Nitrogen enters a dry cabinet through this piece, which joins a solenoid valve inside to a tube elbow outside. Distances run outwards from the valve's port face.

- Valve: M5 x 0.8 port, 6.8 mm deep, sealed by a flat ring 5 x 7.8 x 1 mm. The ring must stay on the piece while it is put in from outside.
- Wall: from 2.5 to 8.5 mm, with an 8.0 mm hole.
- Elbow: M5 stud 4 mm long with its own flat seal. The tube's axis is 20 mm beyond the elbow's seat.
- The piece meters the gas: 6 to 9 L/min for 0.7 to 1.4 bar at the inlet.
- Pressure up to 5.5 bar in a fault, and a 20 N sideways tug on the tube.
- Tightened with a spanner from outside.

Dry nitrogen, 0 to 40 °C, 400 a year.

Free-cutting brass turned from 8 mm hexagon bar gives threads, sealing faces and spanner flats from one piece of stock.

Metering comes from a 0.7 mm jet in the last 3 mm at the valve end. At a discharge coefficient of about 0.8, choked nitrogen passes about 9.7 L/min per mm² and bar absolute, so 0.385 mm² gives 9 L/min at 1.4 bar and, just short of choking, 6.3 at 0.7. A 2 mm bore feeds it.

The body is 7.8 mm in diameter and 15 mm long, 0.1 mm clear in the wall. If the wall gave no help, a 20 N tug would bend the 4 mm thread relief at about 20 x 37.5 / 5.9 = 127 MPa, which brass bears. The close hole stops the tilt before the valve's mounting takes it all.

Under the shoulder, a plain 5 mm land 0.7 mm long carries the sealing ring in. The land is too wide for the port's thread, which is about 4.2 mm inside, so if it were as long as the ring is thick, 1 mm, it would meet the port's mouth before the ring is squeezed. At 0.7 mm it leaves the ring 0.3 mm to give, and the 4 mm relief starts there. The M5 thread beyond it ends 5.5 mm deep in the port. The outer 5 mm is left hexagonal and starts 2.5 mm outside the wall, for the spanner. Its end is threaded M5, 6 mm deep, for the elbow's 4 mm stud.

The model, in OpenSCAD:

```openscad
// Inlet stub. z = 0 is its shoulder, 1 mm outwards from the valve's port face; z runs outwards.

$fn = 96;
eps = 0.01;

POINT = 1 / tan(59);

STUB_D = 7.8;
STUB_L = 15;
STUB_HEX = 5;
STUB_AF = 8;
STUB_BORE = 2;

// M5 x 0.8 at both ends
STUB_THREAD = 6.5;
STUB_NECK = 4;
STUB_RELIEF = 1.6;  // as far as it reaches into the port
STUB_TAP = 6;
STUB_DRILL = 8;

STUB_SEAL_T = 1;
STUB_LAND = STUB_SEAL_T - 0.3;  // shorter than the ring, which can then be squeezed

// meters the purge to 9 L/min at 1.4 bar
JET_D = 0.7;
JET_L = 3;

// What a twist drill, and a tap after it, take out below z = 0.
module blind_hole(d, depth, thread = 0, thread_depth = 0) {
    mouth = thread > 0
        ? [[thread / 2, eps], [thread / 2, -thread_depth], [d / 2, -thread_depth]]
        : [[d / 2, eps]];
    rotate_extrude()
        polygon(concat([[0, eps]], mouth, [[d / 2, -depth], [0, -depth - d / 2 * POINT]]));
}

relief = -STUB_SEAL_T - STUB_RELIEF;

module stub() {
    difference() {
        union() {
            rotate_extrude()
                polygon([
                    [0, -STUB_THREAD],
                    [2, -STUB_THREAD],
                    [2.5, 0.5 - STUB_THREAD],
                    [2.5, relief],
                    [STUB_NECK / 2, relief],
                    [STUB_NECK / 2, -STUB_LAND],
                    [2.5, -STUB_LAND],
                    [2.5, 0],
                    [STUB_D / 2, 0],
                    [STUB_D / 2, STUB_L],
                    [0, STUB_L]
                ]);
            translate([0, 0, STUB_L - STUB_HEX])
                cylinder(h = STUB_HEX, d = STUB_AF / cos(30), $fn = 6);
        }
        translate([0, 0, STUB_L]) {
            blind_hole(4.2, STUB_DRILL, 5, STUB_TAP);
            blind_hole(STUB_BORE, STUB_L + STUB_THREAD - JET_L);
        }
        translate([0, 0, -STUB_THREAD - eps])
            cylinder(h = STUB_THREAD + STUB_L + 2 * eps, d = JET_D);
    }
}

stub();
```
